The chamber of a benchtop vacuum centrifuge stands on two identical supports, one behind its axis and one in front, turned by 180°. Design the rear one so that it serves for both; 1,600 a year.

Datum, mm: chamber axis at bench level; x right, y back, z up.

- Chamber: two feet, 16 across, underside z 112, with M5 threads at (±92, 92).
- Base: floor top z 13.5, M4 screws from below at (±150, 44) and (±150, 108.5).
- A board cover and wires pass beneath: keep x ±99 free up to z 63, and x ±114 up to z 20, where the cover's screws end.
- Motor and heat sensors hang within 106 of the axis; stay outside.
- Cabinet screws reach in to x ±166.5.
- Load: half of 11.6 kg (chamber with its fittings, motor, drive, rotor and lid) and of an 82 N imbalance, turning at 28.8 Hz at about z 220. The chamber must not sway.

The weight is a steady 11.6 × 9.81 / 2 = 57 N. The 41 N of imbalance matters more, because it pushes in every horizontal direction 28.8 times a second, about 108 mm above the support.

I fold a bridge from 1.5 mm galvanised steel. Seen from above it is a U: a web 326 mm wide across the cabinet, with a wing 86.5 mm deep at each end. The web stands edge-on to sideways sway and the wings to fore-and-aft sway. A flat web alone would bend fore and aft. Sway at speed is to be tested.

An arch 200 mm wide and open up to z 90 lets the board cover and wires through. Above it 22 mm of web remains, stiffened by the top flange. That flange is 39.5 mm deep at the chamber's feet and cut back to a 110 mm radius between them, clear of the sensors.

The wings stay 3.5 mm inside the cabinet screws.

The model, in CadQuery:

```python
"""Chamber leg."""

import cadquery as cq

CLEAR = {3: 3.4, 4: 4.5, 5: 5.5, 6: 6.6}  # clearance holes
CLINCH = {3: 4.2, 4: 5.4, 5: 6.4}  # holes for clinch nuts and standoffs
FLOOR = 12
SHEET = 1.5
BED = FLOOR + SHEET
LEG_X, LEG_Y, LEG_END, ARCH = 163, 121.5, 35, (200, 90)
WELL_Z = 112
BOSS_XY = 92


def block(low, high, bends, radius):
    """A block between two corners, with the edges at the bends rounded."""
    size = [b - a for a, b in zip(low, high)]
    return cq.Workplane("XY").box(*size, centered=False).translate(low).edges(bends).fillet(radius)


def pierce(body, places, z, d, reach=5):
    """Holes through the sheet at these places."""
    return body.cut(cq.Workplane("XY", origin=(0, 0, z - reach)).pushPoints(places).circle(d / 2).extrude(2 * reach))


knee = BED + 8
inner, outer = SHEET, 2 * SHEET  # bend radii

# back and side walls
low, high = knee, WELL_Z - 3 * SHEET
walls = block((-LEG_X, LEG_END, low), (LEG_X, LEG_Y, high), "|Z and >Y", outer).cut(
    block((SHEET - LEG_X, LEG_END, low), (LEG_X - SHEET, LEG_Y - SHEET, high), "|Z and >Y", inner)
)

# top flange, bent from the back wall
end = LEG_X - 3 * SHEET
flange = block((-end, BOSS_XY - 10, knee), (end, LEG_Y, WELL_Z), "|X and >Y and >Z", outer).cut(
    block((-end, BOSS_XY - 10, knee), (end, LEG_Y - SHEET, WELL_Z - SHEET), "|X and >Y and >Z", inner)
)

# feet, bent from the side walls
back = LEG_Y - 3 * SHEET
foot = block((LEG_X - 23, LEG_END, BED), (LEG_X, back, knee + 5), "|Y and >X and <Z", outer).cut(
    block((LEG_X - 23, LEG_END, BED + SHEET), (LEG_X - SHEET, back, knee + 5), "|Y and >X and <Z", inner)
)

leg = walls.union(flange).union(foot).union(foot.mirror("YZ"))

arch = (
    cq.Workplane("XZ", origin=(0, LEG_Y - SHEET / 2, 0))
    .rect(ARCH[0], 2 * ARCH[1])
    .extrude(SHEET, both=True)
    .edges("|Y")
    .fillet(20)
)
leg = leg.cut(arch)

leg = pierce(leg, [(0, 0)], WELL_Z - SHEET / 2, 2 * (LEG_Y - 11.5))
leg = pierce(leg, [(x, BOSS_XY) for x in (BOSS_XY, -BOSS_XY)], WELL_Z - SHEET, CLEAR[5])
leg = pierce(
    leg,
    [(x, y) for x in (LEG_X - 13, 13 - LEG_X) for y in (LEG_END + 9, LEG_Y - 13)],
    BED + SHEET,
    CLINCH[4],
)

result = leg
```
